Needed, 200 a year: the fixed terminal where a heavy lead meets the flexible strap to a moving heating bar. It carries pulses of 500 A, half a second in every ten, at up to 4 V.

Datum: the post's axis at deck level; x right, y rearward, z up. The terminal mounts on the left of the post's foot, which is 82 high and reaches y ±25. A 2 mm insulating plate makes the seat plane x −28. There are M4 threads at y 6, z 55 and 74, and the screws run in insulating bushes with a 6 mm shank and 9 mm flange.

One M6 bolt, along y at x −56, z 102, joins strap and lead. The strap, 19 wide, lies against the front at y −25. The lead's lug, 16 wide, lies behind. A 5 mm hexagon key must pass straight down at x −38, y ±17. The lead is 13 thick and pulls when it is moved.

Strap and lug sit on opposite sides of one bolt, so the current only crosses the bar's thickness. The rest of the bar is an anchor that keeps the lead's pull off the strap. Copper, 4 mm thick, suits both tasks. It is laser-cut, bent once with a 4 mm inner radius and nickel-plated to keep the contact faces clean.

The mounting tail is 24 wide and reaches from z 45 to 111. Its two holes are 6.3 mm for the bushes, so no screw touches live copper. Two screws, 19 mm apart, also stop the lead from turning the bar.

An 18 mm strip runs forward from the tail's top at z 93 to 111, above the foot, and turns left along y −25 to the M6 hole at x −56. Its rear face is at y −21, which leaves 4 mm to the axis of the front foot bolt. The key's corners reach 2.9 mm from that axis.

The part in CadQuery (millimetres):

```python
"""Left bus bar. Here x 0 is the seat plane, x -28 from the post's axis; y and z are the brief's."""

import cadquery as cq

CLEAR = {3: 3.4, 4: 4.5, 5: 5.5, 6: 6.6}
POST_FOOT = (26, 82)
POST_DEPTH = 25
BUS_T, BUS_Z, BUS_STRIP, BUS_TAIL = 4, 102, 9, 57
BUS_HOLES = [(6, 55), (6, 74)]  # y, z
LAMINATE_T = 2
BUSH = (9, 2, 6, 3.5)
TERMINAL_X, WING_X = 56, 65


def make_left_bus_bar():
    reach, middle = WING_X - POST_FOOT[0] - LAMINATE_T, BUS_HOLES[0][0]
    bend = 2 * BUS_T  # outer radius; the inner one is BUS_T

    strip = (
        cq.Workplane("XY", origin=(0, 0, BUS_Z - BUS_STRIP))
        .moveTo(0, middle)
        .lineTo(0, bend - POST_DEPTH)
        .tangentArcPoint((-bend, -POST_DEPTH), relative=False)
        .lineTo(-reach, -POST_DEPTH)
        .lineTo(-reach, BUS_T - POST_DEPTH)
        .lineTo(-bend, BUS_T - POST_DEPTH)
        .tangentArcPoint((-BUS_T, bend - POST_DEPTH), relative=False)
        .lineTo(-BUS_T, middle)
        .close()
        .extrude(2 * BUS_STRIP)
    )
    tail = cq.Workplane("XY", origin=(-BUS_T, middle - 12, BUS_Z - BUS_TAIL)).box(
        BUS_T, 24, BUS_TAIL + BUS_STRIP, centered=False
    )
    bush_holes = (
        cq.Workplane("YZ")
        .pushPoints(BUS_HOLES)
        .circle((BUSH[2] + 0.3) / 2)
        .extrude(-BUS_T)
    )
    terminal_hole = (
        cq.Workplane("XZ", origin=(0, -POST_DEPTH, 0))
        .center(WING_X - TERMINAL_X - reach, BUS_Z)
        .circle(CLEAR[6] / 2)
        .extrude(-BUS_T)
    )
    return strip.union(tail).cut(bush_holes).cut(terminal_hole)


result = make_left_bus_bar()
```
